A drone's hub holds its arm and leg tubes in split clamps between two plates. This part is the lower half of one clamp. 720 are needed a year.

Datum: the tube's axis.
- Tube: octagon 32 wide × 50 high, corners cut 6 × 6. A 4.1 mm hole in its underside is there for a pin, which must stop the tube from sliding.
- Lower plate: top face 30 below the axis, 3 thick, with 3.4 mm holes 20.5 to each side. M3 × 8 screws come up through them.
- Upper clamp half: drawn down by two M3 × 40 screws, also 20.5 to each side, whose tips end 7 below the axis.
- Worst landing: 2.0 kN upward on the two long screws together, or 1.6 kN downward from the tube.
- Outdoor use, dry.

The shape is one outline with a tube seat in it, so I mill it from 6061 plate; 720 a year would not pay for a die. It is 7 mm thick, which leaves 2 mm beside each M3 thread, and 49 mm wide, which leaves 4 mm outside the screw centres.

The upper face stops 0.5 mm short of the tube's axis, so the screws close on the tube and not on the other half. They engage 6.5 mm of thread. At 1.0 kN each, over about π × 3 × 6.5 / 2 = 31 mm², the thread sees 33 MPa in shear. If the lower screws pass all of it on to the plate, their 5 mm of thread sees 42 MPa. The threads from above and below are both 8 mm deep, and their pilot holes do not meet.

Under the tube 5 mm of metal remains. A hole 0.03 mm under size goes through it for a pressed 4 mm dowel, which places the tube and takes the pull along it.

The model, in CadQuery:

```python
"""Hub saddle, drawn upside down: z = 0 is the tube's axis, and +Z points down to the lower plate."""

import cadquery as cq

PITCH = {3: 0.5, 4: 0.7, 5: 0.8, 6: 1, 8: 1.25, 10: 1.5}  # ISO 261 coarse
PINCH = 0.5  # each half of a clamp stops this short of the middle
PRESS = 0.03  # interference of a press fit
HUB_GAP = 60
CLAMP_WIDTH, CLAMP_THICK, CLAMP_SCREWS, CLAMP_DOWEL = 49, 7, 20.5, 4
TUBE_W, TUBE_H, TUBE_FACET, TUBE_R = 32, 50, 6, 4.2
BOTH = (1, -1)


def octagon(length):
    """The arm tube, along X."""
    w, h, facet = TUBE_W / 2, TUBE_H / 2, TUBE_FACET
    right = [(w - facet, -h), (w, facet - h), (w, h - facet), (w - facet, h)]
    left = [(-y, z) for y, z in reversed(right)]
    return (
        cq.Workplane("YZ", origin=(-length / 2, 0, 0))
        .polyline(right + left)
        .close()
        .extrude(length)
        .edges("|X")
        .fillet(TUBE_R)
    )


def clamp_half(width, length):
    height = HUB_GAP / 2 - PINCH
    return (
        cq.Workplane("XY", origin=(0, 0, PINCH))
        .box(length, width, height, centered=(True, True, False))
        .edges("|X")
        .fillet(1)
        .cut(octagon(length))
    )


def drill(body, points, z, way, d, depth):
    """Drills from height z, up (way = 1) or down (way = -1)."""
    holes = (
        cq.Workplane("XY", origin=(0, 0, z))
        .pushPoints(points)
        .circle(d / 2)
        .extrude(way * depth)
    )
    return body.cut(holes)


def tap(body, points, z, way, m, depth):
    """Blind threads, drilled three pitches deeper."""
    body = drill(body, points, z, way, m, depth)
    return drill(body, points, z, way, m - PITCH[m], depth + 3 * PITCH[m])


def saddle(width, length, screws):
    points = [(0, s * screws) for s in BOTH]
    body = clamp_half(width, length)
    body = tap(body, points, PINCH, 1, 3, 8)
    return tap(body, points, HUB_GAP / 2, -1, 3, 8)


def dowel_seat(body):
    """A dowel in the crown of each half places the tube and takes the pull along it."""
    return drill(body, [(0, 0)], 0, 1, CLAMP_DOWEL - PRESS, HUB_GAP / 2)


result = dowel_seat(saddle(CLAMP_WIDTH, CLAMP_THICK, CLAMP_SCREWS))
```
